Two small track rollers share a rocking carrier, so that they follow the ground. Design its body; each machine has two, which makes 120 a year.

All sizes are from the pivot axis, which lies across the machine. A pivot boss, 40 in diameter and 59 long, goes through the body. The rollers' round housings, 80 in diameter, have their axes 95 ahead and 95 behind, both 22 below. A flat tube face lies 37 above. The carrier must swing 6 degrees each way and go no further. Hangers either side leave 60 mm of width. When it is level, the track's guide horns pass 68 below.

On a crest a single wheel may take 17 kN, 75 mm to one side of the body's middle, with the carrier hard over. It runs in mud and grit, with no upkeep.

Twist sets the thickness. A single loaded wheel puts 17 kN × 75 mm = 1.28 kN m into the body. Beside the housings it is 79 mm high, so at 20 mm thick the shear stress is about 143 MPa, equivalent to 250 against a yield near 350. At 15 mm it would be over 400 and would yield.

One laser-cut plate of S355 does the job, with no machining. Its ends are hollowed to the housings' 80 mm circle, which places them for welding. A 40.3 hole takes the boss.

The top edge is also the stop. A horn 52 mm out on each side meets the tube face at exactly 6 degrees, so no extra stops are needed. Hard over, the wheel's axis is 96.8 from the pivot and the horn's edge 48.4, measured level, so it presses there with 17 × 96.8 / 48.4 = 34 kN.

The lower edge is 47 below the pivot, 21 clear of the horns when level.

The part in build123d (millimetres):

```python
"""Rocker, drawn flat: the pivot axis is z, y points up in the machine, and one face lies on z = 0."""

import math
from build123d import *

SIDES = (-1, 1)  # behind, ahead
TRACK_IN, TRACK_OUT, BAR_H = 149, 177, 30  # radii of the carcass round a wheel; height of the tread bars
WHEEL_Z = TRACK_OUT + BAR_H
RUN_LOW = WHEEL_Z - TRACK_IN
LARGE_D, SMALL_D = 180, 140
BOGIE_ARM = 95
BOGIE_Z = 150
BOGIE_SWING = 6
LARGE_Z = RUN_LOW + LARGE_D / 2
SMALL_Z = RUN_LOW + SMALL_D / 2
HOUSING_D = 80
HOUSING_FLAT = 39
BEAM_LOW = LARGE_Z + HOUSING_FLAT
ROCKER_T, ROCKER_NECK, ROCKER_HORN = 20, 22, 52
BOSS_D = 40
CUT = Mode.SUBTRACT


def outline(corners, radius=0):
    """A sketch through the corners, all rounded alike."""
    with BuildSketch() as sketch:
        with BuildLine():
            Polyline(*corners, close=True)
        make_face()
        if radius:
            fillet(sketch.vertices(), radius)
    return sketch.sketch


def plate(shape, thickness, holes=()):
    """A flat blank on z = 0 with round holes (x, y, d)."""
    with BuildPart() as flat:
        with BuildSketch():
            add(shape)
            for x, y, d in holes:
                with Locations((x, y)):
                    Circle(d / 2, mode=CUT)
        extrude(amount=thickness)
    return flat.part


# Carries two roller housings in its hollow ends. A horn meets the beam at each end of its swing
drop, swing = SMALL_Z - BOGIE_Z, math.radians(BOGIE_SWING)
horn = (BEAM_LOW - BOGIE_Z - ROCKER_HORN * math.sin(swing)) / math.cos(swing)
half = [(ROCKER_NECK, horn + 3), (ROCKER_HORN, horn), (BOGIE_ARM - 18, drop + HOUSING_D / 2 + 2), (BOGIE_ARM - 18, drop - 25), (ROCKER_NECK, drop - 25)]
with BuildSketch() as shape:
    add(outline(half + [(-x, y) for x, y in reversed(half)]))
    with Locations(*[(s * BOGIE_ARM, drop) for s in SIDES]):
        Circle(HOUSING_D / 2, mode=CUT)

result = plate(shape.sketch, ROCKER_T, [(0, 0, BOSS_D + 0.3)])
```
